A mower's deck is raised by a steel tube that swings 60 degrees, at about 6 degrees a second, round a fixed 25 mm axle of zinc-plated bar. We need the bearing for each end of that tube: its bore is 28 mm as drawn, not machined, its outside is 35 mm, and it stops 21 mm short of the frame's side plate. The axle ends 1 mm short of the same plate, on a 24 mm shim ring. At the front of the mower the plate's top edge is folded inward over this gap: the fold's underside lies 18 mm above the axle's middle, reaches 19 mm in from the plate and has an inside bend of 5 mm. Each end carries up to 2.4 kN across the axle and must also keep the tube from wandering sideways; wet grass gets everywhere and nobody will grease it. Yearly need: 1,200.

Slow swinging, water and no grease point to a plastic bearing. Acetal takes up little water, slides dry on plated steel and turns cleanly from rod; 1,200 a year would not pay for a mould.

The journal is 27.7 mm across and 25 mm long, inside the tube's 28 mm bore. The bore is 25.2 mm on the 25 mm axle. Both fits are loose on purpose: the bush floats, so the drawn tube needs no machining. The load of 2.4 kN on 25 x 25 mm is 3.8 MPa, which is low for acetal.

A 32 mm head, 20 mm long, fills the space between tube and side plate and leaves 1 mm free. It locates the tube sideways without a separate collar. With its radius of 16 mm it passes 2 mm under the plate's fold. The head's outer edge has a 2 mm chamfer, which keeps it 0.9 mm from the fold's bend while the tube stands midway, and the journal's end a small one to lead it into the tube. At the front the tube can thus use only 0.9 mm of the 1 mm free: the chamfer's edge then touches the bend, 0.1 mm before the head's face would meet the plate. That still stops the tube, and the acetal edge wears in until the face bears as well.

CAD program (FreeCAD, mm):

```python
"""Lift bush. Its head seats on the tube's end at z = 0, and reaches to the side plate."""

import FreeCAD as App
import Part
from FreeCAD import Vector

FLAT = 5
BODY_X = 450  # outer face of the side walls
WALL_X = BODY_X - FLAT
LIFT_TUBE_HALF = 424
LIFT_END_PLAY = 1  # to each side plate; at the axle a shim ring fills it
LIFT_AXLE_HALF = WALL_X - LIFT_END_PLAY
LIFT_BUSH = (25.2, 27.7, 25, 32, LIFT_AXLE_HALF - LIFT_TUBE_HALF, 2)  # floats in the tube's raw bore: bore, journal, its length, head, its length, chamfer


def turned(*points):
    """A solid of revolution about z, from its half section as (diameter, z)."""
    section = [Vector(d / 2, 0, z) for d, z in points]
    face = Part.Face(Part.makePolygon(section + section[:1]))
    return face.revolve(Vector(0, 0, 0), Vector(0, 0, 1), 360)


bore, journal, long, head, high, edge = LIFT_BUSH

result = turned((bore, -long), (journal - 1, -long), (journal, 0.5 - long), (journal, 0), (head, 0), (head, high - edge), (head - 2 * edge, high), (bore, high))
Part.show(result)
```
